Design the first shaft of a miniature gearbox, driven by a small air turbine at 2,500 rpm and, unloaded, several times faster. Heights are from the gearbox datum plane. The shaft runs in two 683 bearings with 3 mm bores, at 2.5 to 5.5 mm and 17 to 20 mm, whose outer rings are pressed into their housings. It drives a 24-tooth wheel of module 0.5, cut with −0.3 profile shift, at 9 mm centre distance and 6.2 to 8.7 mm height; the reduction is 2:1. Above the upper bearing it leaves through a 3.4 mm hole that ends at 22.2 mm. There a loose sleeve with a 2.3 mm square bore, from 22.7 mm upward, brings in up to 3.4 N mm. Damp air reaches that end. The yearly need is 20.

A 2:1 reduction from 24 teeth calls for 12. At 20° that few would be undercut, so the teeth are shifted by +0.3, which also matches the wheel's −0.3 and keeps the centre distance at 9 mm. The pinion is 3 mm wide and overlaps the 2.5 mm wheel on both sides.

Pinion and shaft are one piece: a 5 mm tooth root leaves too little metal for a separate pinion on a 4 mm shaft. It is turned from stainless 303 bar because of the damp, then hobbed. The 4 mm body is thinner than the tooth root, so the hob runs out freely.

The journals are ground to 2.99 mm and slide in the bearings, so no assembly force crosses the balls. Shoulders leave 0.05 mm of play at each end.

The driving end is a 2.1 mm square, 4 mm long. Its diagonal is 2.97 mm, so it keeps full corners on the journal. At 3.4 N mm it sees about 2 MPa in torsion.

CAD program (CadQuery, mm):

```python
"""Input pinion."""

import math
import cadquery as cq

MODULE = 0.5
PINION_TEETH = 12
SHIFT = 0.3
BACKLASH = 0.04
PINION_D = MODULE * (PINION_TEETH + 2 + 2 * SHIFT)
GEAR_W, GEAR_Z = 2.5, (6.2, 10.5, 13.9)
CLUTCH_WASHER = (4.1, 12, 0.5)
SMALL_BEARING = (3, 7, 3, 4.3)
RING_SLIDE = 0.01
END_PLAY = 0.05
BREAK = 0.2
FLOOR_Z = 5.5
COVER_Z = 17
SQUARE = 2.1
SQUARE_L = 4
SMALL_JOURNAL = SMALL_BEARING[0] - RING_SLIDE
LOWER_JOURNAL, UPPER_JOURNAL = (SMALL_JOURNAL, FLOOR_Z - 2.8, FLOOR_Z + END_PLAY), (SMALL_JOURNAL, COVER_Z - END_PLAY, COVER_Z + 2.8)
PINION_Z = [(6, 9), (GEAR_Z[0] + GEAR_W, 13.3), (GEAR_Z[1] + GEAR_W + CLUTCH_WASHER[2], 16.5)]
INPUT_SHAFT = [LOWER_JOURNAL, (4, LOWER_JOURNAL[2], PINION_Z[0][0]), (PINION_D, *PINION_Z[0]), (4, PINION_Z[0][1], UPPER_JOURNAL[1]), (SMALL_JOURNAL, UPPER_JOURNAL[1], 26.5)]


def polar(r, angle):
    a = math.radians(angle)
    return (r * math.cos(a), r * math.sin(a))


def shaft_profile(steps, chamfers=None):
    """(radius, z) along a stepped shaft, with every outside corner broken."""
    points, sizes = [], [0, *(s[0] for s in steps), 0]
    for k, (d, z0, z1) in enumerate(steps):
        c = (chamfers or {}).get(k, BREAK)
        points += [(d / 2 - c, z0), (d / 2, z0 + c)] if d - sizes[k] > 2 * c else [(d / 2, z0)]
        points += [(d / 2, z1 - c), (d / 2 - c, z1)] if d - sizes[k + 2] > 2 * c else [(d / 2, z1)]
    return points


def turned(profile):
    """A solid revolved about Z, from (radius, z)."""
    points = [(0, profile[0][1]), *profile, (0, profile[-1][1])]
    return cq.Workplane("XZ").polyline(points).close().revolve(360, (0, 0, 0), (0, 1, 0))


def gear_outline(plane, module, teeth, shift, backlash):
    """Involute teeth of 20 degrees, one of them on X."""
    pitch = module * teeth / 2
    base, root, tip = pitch * math.cos(math.radians(20)), pitch - (1.25 - shift) * module, module * (teeth / 2 + 1 + shift)
    roll = lambda r: math.degrees(math.tan(a := math.acos(min(base / r, 1))) - a)
    half = lambda r: math.degrees((math.pi / 2 + 2 * shift * math.tan(math.radians(20)) - backlash / module) / teeth) + roll(pitch) - roll(r)
    radii, step = [root + (tip - root) * k / 5 for k in range(6)], 360 / teeth
    outline = plane.moveTo(*polar(root, -half(root)))
    for a in (k * step for k in range(teeth)):
        outline = (
            outline
            .spline([polar(r, a - half(r)) for r in radii[1:]], includeCurrent=True)
            .threePointArc(polar(tip, a), polar(tip, a + half(tip)))
            .spline([polar(r, a + half(r)) for r in radii[-2::-1]], includeCurrent=True)
            .threePointArc(polar(root, a + step / 2), polar(root, a + step - half(root)))
        )
    return outline.close()


def pinion_shaft(steps):
    d, z0, z1 = steps[2]
    core = turned(shaft_profile([*steps[:2], (4.6, z0, z1), *steps[3:]], {2: 0.5}))
    plane = cq.Workplane("XY", origin=(0, 0, z0))
    teeth = gear_outline(plane, MODULE, PINION_TEETH, SHIFT, BACKLASH).extrude(z1 - z0)
    return core.union(teeth)


def square_flats(z0):
    """What is milled away round a coupling square."""
    return cq.Workplane("XY", origin=(0, 0, z0)).circle(4).rect(SQUARE, SQUARE).extrude(SQUARE_L)


result = pinion_shaft(INPUT_SHAFT).cut(square_flats(INPUT_SHAFT[-1][2] - SQUARE_L))
```
